The cast foot of an industrial robot has a window in one side, through which a fitter reaches the cables. It needs a removable closure that keeps out dust and splashes (IP54). Datum: the window's centre, on an upright machined face.

- Window: 126 mm wide and 42 mm high.
- Round it lies a foam strip, 10 mm wide and 6 mm high, in a recess 4.2 mm deep. The recess measures 148 × 64 mm outside, with 21 mm corners. The strip must be pressed flush with the face all round.
- Threads: four M6, 13 mm deep, at (±75, ±29) mm. The shop's standard M6 × 12 screws are to be used, with at least 7 mm in the thread.
- The machined face measures 168 × 76 mm.
- No load but the foam's push and an occasional boot.
- 800 a year.

A flat plate does this job, as the recess for the seal is already in the casting. I cut it by laser from 4 mm S235 sheet, deburr it and paint it.

Four millimetres leaves 8 mm of an M6 × 12 screw in the thread. The plate is also stiff enough to press the foam evenly between screws 150 mm apart, and to stand a kick. It pulls down flat on the casting, so the strip always ends at 4.2 mm, a squeeze of 30%, however hard the screws are tightened.

The outline matches the machined face, 168 × 76 mm with 8 mm corners. The 6.6 mm holes lie outside the strip's rounded corners, so water that creeps in along a screw is still outside the seal. There are no bends and no threads, which leaves one cut and one coat of paint.

CAD program (CadQuery, mm):

```python
"""Inspection cover."""

import cadquery as cq

CLEAR = {3: 3.4, 4: 4.5, 5: 5.5, 6: 6.6, 8: 9, 10: 11, 12: 13.5, 16: 17.5}

SIDE_SCREWS = (150, 58)
SIDE_COVER = (168, 76)
SHEET = 4

result = (
    cq.Workplane("XY")
    .box(*SIDE_COVER, SHEET, centered=(True, True, False))
    .edges("|Z")
    .fillet(8)
    .faces(">Z")
    .workplane(origin=(0, 0, SHEET))
    .rarray(*SIDE_SCREWS, 2, 2)
    .hole(CLEAR[6])
)
```
